On the right of a mulcher's head, the back plate of a belt guard stands 6 mm off the head's end plate, and this part fills the joint at the rotor bearing. Everything is measured from the rotor's axis. Four M8 bolts on a 39.5 mm radius pass through guard, joint and end plate into the bearing housing. A pulley hub of 38 mm turns in the middle. The end plate has an open slot, 28 mm wide, through which the rotor is fitted. It runs from the axis down and to the rear, 58 degrees below the horizontal, and leaves the plate's edge 197 mm away. The bolts straddle it at 45 degrees. Flails sweep a radius of 140 mm just behind the plate, and stones must not fly out through the slot. 200 a year.

Two jobs meet here: a firm seat for the guard, and a cover for the slot once the rotor is in. A single flat piece of 6 mm S235, laser-cut, can do both and sets the gap by its own thickness.

The seat is a square of 124 mm with 14 mm corners. It reaches well beyond the bolts, so the guard's back plate is clamped on a broad face and does not rock. The four holes are 9 mm, and the 42 mm bore clears the pulley's hub by 2 mm all round.

A tongue, 46 mm wide, runs down along the slot and overlaps its sides by at least 8 mm. Its upper end is cut straight across the slot 50 mm from the axis, so that both upper corners lie within the square. With a start at 70 mm, the front corner would lie 9 mm below the square's lower edge. The wedge between them would bare a triangle of the slot, 9 by 5.6 mm, and stones of up to 4 mm could fly out.

A tongue that ended 178 mm from the axis would reach 38 mm beyond the flails' tips. But the last 19 mm of the slot would stay open at the plate's edge, over its full width of 28 mm, and larger stones could fly out there. So the tongue runs on to a level end 166 mm below the axis, along the plate's lower edge and about 1 mm above it.

The part in OpenSCAD (millimetres):

```openscad
// Guard spacer, drawn in the side view: x forward, y up, with the rotor's axis at (1255, 190).
// z = 0 lies on the end plate, and z points out to the guard.

$fn = 96;

CLEAR_8 = 9;
ROTOR = [1255, 190];
PLATE_Y = 378;
PLATE_T = 5;
HOUSING_BOLT_R = 39.5;
ROTOR_SLOT = 238;  // the way the rotor leaves its end plate
HOUSING_TURN = ROTOR_SLOT;  // the right housing's bolts straddle that way
BACK_Y = 389;

tongue = [[50, -24], [210.74, -24], [182, 22], [50, 22]];  // from within the square to a level end, 166 below the axis

// Rounds the outer corners of a 2D shape.
module rounded(r) {
    offset(r = r) offset(delta = -r) children();
}

module spacer() {
    linear_extrude(height = BACK_Y - PLATE_Y - PLATE_T)
        translate(ROTOR)
            difference() {
                union() {
                    rounded(14) square(124, center = true);
                    rotate(ROTOR_SLOT) rounded(4) polygon(tongue);
                }
                circle(d = 42);
                for (angle = [45 : 90 : 315])
                    rotate(HOUSING_TURN + angle)
                        translate([HOUSING_BOLT_R, 0])
                            circle(d = CLEAR_8);
            }
}

spacer();
```
